Floor of a camera body that turns ±175° over a fixed foot. Datum: pan axis and table; x right, y rearward, mm.

- Bearing: 24 outside, z 9.3 to 14.3; two 2 mm screws at radius 18.5, at 135° and 315°, hold its retainer from below
- Fixed gear, 27 across, below z 8.2
- Motor: underside at z 16, shaft at (0, 19.5), nose 8 across; screws at (12.9, 8.4) and (-0.2, 36.5); pinion hub 8 across rises to z 12
- Cell: 18.5 by 52, along y, axis at x -22, z 23.9
- Circuit board: underside z 23; screws (-6.5, -19), (8.5, -34), (22.5, 11)
- Cable clamp under the board at (4, -17), squeezed to 2.4
- Cone above: 2.6 mm screws from below at (-15, -31), (20, -28), (-11, 31.5), (31, 14), into bosses ending at z 28, 28, 43, 39
- Surrounding ring: inside radius 44.6, ledge at z 15.2
- Foot's stop: straight ahead, 5° wide, radius 32 to 35.6, top z 11
- Landing ring at z 11.1, radius 39.4: 38 N
- Cooling air enters from below
- 30,000 a year

Nearly everything in the body has to be placed from the pan axis, so one ABS moulding carries it all. It is a 2 mm deck at z 11.5, which leaves 0.4 mm over the landing ring, with an upturned rim at radius 44.4 mm.

The hub holds the bearing from above with a lip, so a leaning hand presses on plastic, not on screws. Its seat is 0.05 to 0.1 mm loose a side, for draft, and six crush ribs grip the ring. The same moulding has the hole for the motor's nose, so the tool sets the gear centres.

The cone's screws sit in deep wells, which rise to 2 mm above the screw heads and let short 8 mm screws reach high bosses. Ribs tie each well to the hub.

Two saddles and two end ribs cradle the cell. A lug 5° wide under the deck, opposite the foot's stop, gives 180 - 5 = 175° each way. Twelve slots near the edge, 1.5 mm wide, let in air through about 200 mm².

The part in CadQuery (millimetres):

```python
"""Chassis."""

import math
import cadquery as cq

PAN_RANGE = (-175, 175)
WALL, RIB, DRAFT = 2, 1.2, 0.6
LEAN = math.tan(math.radians(DRAFT))
BOSS = 4.4
PILOT = 1.6
BIG_BOSS = 5.2
BIG_CLEAR = 2.9
BIG_SINK = 5.5
FLOOR_T = 2.4
STOP_IN = 32
STOP_OUT = 35.6
STOP_LOW = 9.3
STOP_SPAN = 180 - PAN_RANGE[1]
LEAD_BLOCK = (7.4, 3, 2.8)
LEAD_SET = FLOOR_T
MODULE = 0.5
GEAR_TEETH = 52
PINION_TEETH = 26
CENTRES = MODULE * (GEAR_TEETH + PINION_TEETH) / 2
PINION_HUB = 8
BEARING_OUT = 24
BEARING_H = 5
BEARING_Z = 9.3
BEARING_TOP = BEARING_Z + BEARING_H
HUB_R, HUB_LIP, SEAT_Z, SEAT_PLAY, SEAT_RIBS = 14, 11.3, 16, 0.05, 6  # the bearing's seat is moulded SEAT_PLAY loose a side, and crush ribs grip the ring
RETAINER_R = 18.5
RETAINER_ANGLE = 135
PAN_MOTOR_TURN = 25  # about its shaft, so that the lead cover clears the cone
CAN_OFFSET = 7
LUG_PITCH = 31
NOSE_D = 8
CRUSH, CRUSH_R = 0.1, 0.4  # height and radius of the crush ribs in the bearing's seat
DECK_Z, CHASSIS_R, CHASSIS_TOP = 11.5, 44.4, 14.9
DECK_TOP = DECK_Z + WALL
WELLS = [(-15, -31, 28), (20, -28, 28), (-11, 31.5, 43), (31, 14, 39)]  # x, y and top of the four screw wells
WELL_D, NOSE_BOSS, DECK_RIB_TOP = 8.2, 13, 15.5
VENT_R, VENT_W, VENT_SPAN, VENT_ANGLES = 41.2, 1.5, 16, range(15, 360, 30)  # air inlets in the deck, behind the base ring
LEAD_POST = (4, -17)  # under the power board, for the second clamp of the supply lead
CELL_X, CELL_Z, CELL_D, CELL_L, SADDLE_Y, SADDLE_TOP = -22, 23.9, 18.5, 52, 17, 21
POWER_Z = 23
POWER_SCREWS = [(-6.5, -19), (8.5, -34), (22.5, 11)]
PAN_MOTOR = cq.Location((0, CENTRES, SEAT_Z), (0, 0, 1), PAN_MOTOR_TURN - 90) * cq.Location((0, 0, 0), (1, 0, 0), 180)
LUGS = [(x * LUG_PITCH / 2, -CAN_OFFSET) for x in (-1, 1)]
PAN_LUGS = [(PAN_MOTOR * cq.Location((x, y, 0))).toTuple()[0][:2] for x, y in LUGS]
AXIS = (0, 0, 0), (0, 1, 0)  # of the round pieces, in the plane of their half sections


def polar(r, angle, about=(0, 0)):
    return about[0] + r * math.cos(math.radians(angle)), about[1] + r * math.sin(math.radians(angle))


RETAINER_SCREWS = [polar(RETAINER_R, RETAINER_ANGLE + a) for a in (0, 180)]


def group(solids):
    """Several solids on one workplane, to be joined or cut together."""
    return cq.Workplane().newObject(list(solids))


def outline(*points):
    """The half section of a round piece through points (r, z)."""
    return cq.Workplane("XZ").polyline(points).close()


def post(x, y, root, tip, d, lean=LEAN):
    """A drafted pin, boss or hole along z, d across at its root."""
    base, way, length = cq.Vector(x, y, root), cq.Vector(0, 0, math.copysign(1, tip - root)), abs(tip - root)
    if lean:
        return cq.Solid.makeCone(d / 2, d / 2 - length * lean, length, base, way)
    return cq.Solid.makeCylinder(d / 2, length, base, way)


def bore(x, y, root, tip, d):
    """A short hole or seat without draft."""
    return post(x, y, root, tip, d, 0)


def pilot(x, y, mouth, end, d=PILOT):
    """The drafted hole for a thread-forming screw, with its lead-in; it is d across at 3 deep."""
    way, depth = math.copysign(1, end - mouth), abs(end - mouth)
    r = lambda at: d / 2 + (3 - at) * LEAN
    section = outline((0, 0), (r(0.3) + 0.3, 0), (r(0.3), 0.3 * way), (r(depth), depth * way), (0, depth * way))
    return section.revolve(360, *AXIS).translate((x, y, mouth)).val()


def rib(x, y, root, tip, length, width, turn=0, lean=LEAN):
    """A drafted rib or slot along z, length by width at its root."""
    less = 2 * abs(tip - root) * lean
    return (
        cq.Workplane("XY", origin=(x, y, root))
        .transformed(rotate=(0, 0, turn))
        .rect(length, width)
        .workplane(offset=tip - root)
        .rect(length - less, width - less)
        .loft(ruled=True)
        .val()
    )


def sector(inner, outer, middle, span, z0, z1):
    """A piece of a ring about z."""
    section = outline((inner, z0), (outer, z0), (outer, z1), (inner, z1))
    return section.revolve(span, *AXIS).rotate((0, 0, 0), (0, 0, 1), middle - span / 2).val()


def seat_ribs(r, root, tip, way):
    """Crush ribs along a bearing seat of radius r, standing outward (1) or inward (-1), each with a pointed lead-in."""
    neck, centre = tip - math.copysign(1.2, tip - root), r + way * (CRUSH - CRUSH_R)
    one = outline((0, root), (CRUSH_R, root), (CRUSH_R, neck), (CRUSH_R / 2, tip), (0, tip)).revolve(360, *AXIS)
    return [one.translate((*polar(centre, 360 * k / SEAT_RIBS), 0)).val() for k in range(SEAT_RIBS)]


def chassis_wells():
    """The counterbores of the four screws that hold the cone."""
    return [post(x, y, DECK_Z, z - WALL, BIG_SINK + 2 * (z - DECK_TOP) * LEAN) for x, y, z in WELLS]


def deck_rib(x, y):
    """A rib on the deck from the hub towards a well."""
    a = math.degrees(math.atan2(y, x))
    return rib(*polar((HUB_R + VENT_R) / 2 - 1, a), DECK_TOP, DECK_RIB_TOP, VENT_R - HUB_R, RIB, a)


seat, mouth = BEARING_OUT / 2 + SEAT_PLAY, BEARING_OUT / 2 + 0.45
chassis = (
    outline(
        (0, DECK_Z),
        (CHASSIS_R, DECK_Z),
        (CHASSIS_R - 0.05, CHASSIS_TOP - 0.3),
        (CHASSIS_R - 0.35, CHASSIS_TOP),
        (CHASSIS_R - 1.5, CHASSIS_TOP),
        (CHASSIS_R - 1.6, DECK_TOP),
        (0, DECK_TOP),
    )
    .revolve(360, *AXIS)
    .union(group(post(0, 0, DECK_Z, z, 2 * HUB_R) for z in (BEARING_Z, SEAT_Z)))
    .union(group(post(x, y, DECK_Z, z, BOSS) for x, y in RETAINER_SCREWS for z in (BEARING_Z, SEAT_Z)))
    .union(post(0, CENTRES, DECK_TOP, SEAT_Z, NOSE_BOSS))
    .union(group(post(x, y, DECK_TOP, SEAT_Z, BIG_BOSS) for x, y in PAN_LUGS))
    .union(group(deck_rib(x, y) for x, y, _ in WELLS))
    .union(rib(*LEAD_POST, DECK_TOP, POWER_Z - LEAD_SET, LEAD_BLOCK[0] + 0.4, WALL + 0.4))
    .union(sector(STOP_IN, STOP_OUT, 90, STOP_SPAN, STOP_LOW, DECK_Z))
)

# cradle of the cell
cell = cq.Solid.makeCylinder(CELL_D / 2 + 0.1, CELL_L, cq.Vector(CELL_X, -CELL_L / 2, CELL_Z), cq.Vector(0, 1, 0))
chassis = (
    chassis.union(group(rib(CELL_X, y, DECK_TOP, SADDLE_TOP, CELL_D + 2, 1.6) for y in (-SADDLE_Y, SADDLE_Y)))
    .cut(cell)
    .union(group(rib(CELL_X - 2, y * (CELL_L / 2 + 1.4), DECK_TOP, SADDLE_TOP, 7, 1.6) for y in (-1, 1)))
)

# posts of the power board, and wells for the screws into the cone
chassis = (
    chassis.union(group(post(x, y, DECK_TOP, POWER_Z, BOSS + 0.2) for x, y in POWER_SCREWS))
    .union(group(post(x, y, DECK_TOP, z, WELL_D + 2 * (z - DECK_TOP) * LEAN - 0.2) for x, y, z in WELLS))
    .cut(group(chassis_wells()))
    .cut(group(bore(x, y, z - WALL, z, BIG_CLEAR) for x, y, z in WELLS))
)

# bearing seat for a 6802, and holes
bearing_seat = outline(
    (0, BEARING_Z),
    (mouth, BEARING_Z),
    (seat + BEARING_H * LEAN, BEARING_Z + 0.35),
    (seat, BEARING_TOP),
    (HUB_LIP, BEARING_TOP),
    (HUB_LIP, SEAT_Z),
    (0, SEAT_Z),
).revolve(360, *AXIS)
chassis = (
    chassis.cut(bearing_seat)
    .union(group(seat_ribs(seat, BEARING_TOP, BEARING_Z + 0.4, -1)))
    .cut(bore(0, CENTRES, DECK_Z, DECK_TOP, PINION_HUB + 1.4))
    .cut(bore(0, CENTRES, DECK_TOP, SEAT_Z, NOSE_D + 0.15))  # the motor's nose sets the mesh
    .cut(group(sector(VENT_R - VENT_W / 2, VENT_R + VENT_W / 2, a, VENT_SPAN, DECK_Z, DECK_TOP) for a in VENT_ANGLES))
    .cut(group(pilot(x, y, BEARING_Z, SEAT_Z - 1) for x, y in RETAINER_SCREWS))
    .cut(group(pilot(x, y, SEAT_Z, DECK_Z) for x, y in PAN_LUGS))
    .cut(group(pilot(x, y, POWER_Z, DECK_TOP) for x, y in POWER_SCREWS))
)

result = chassis
```
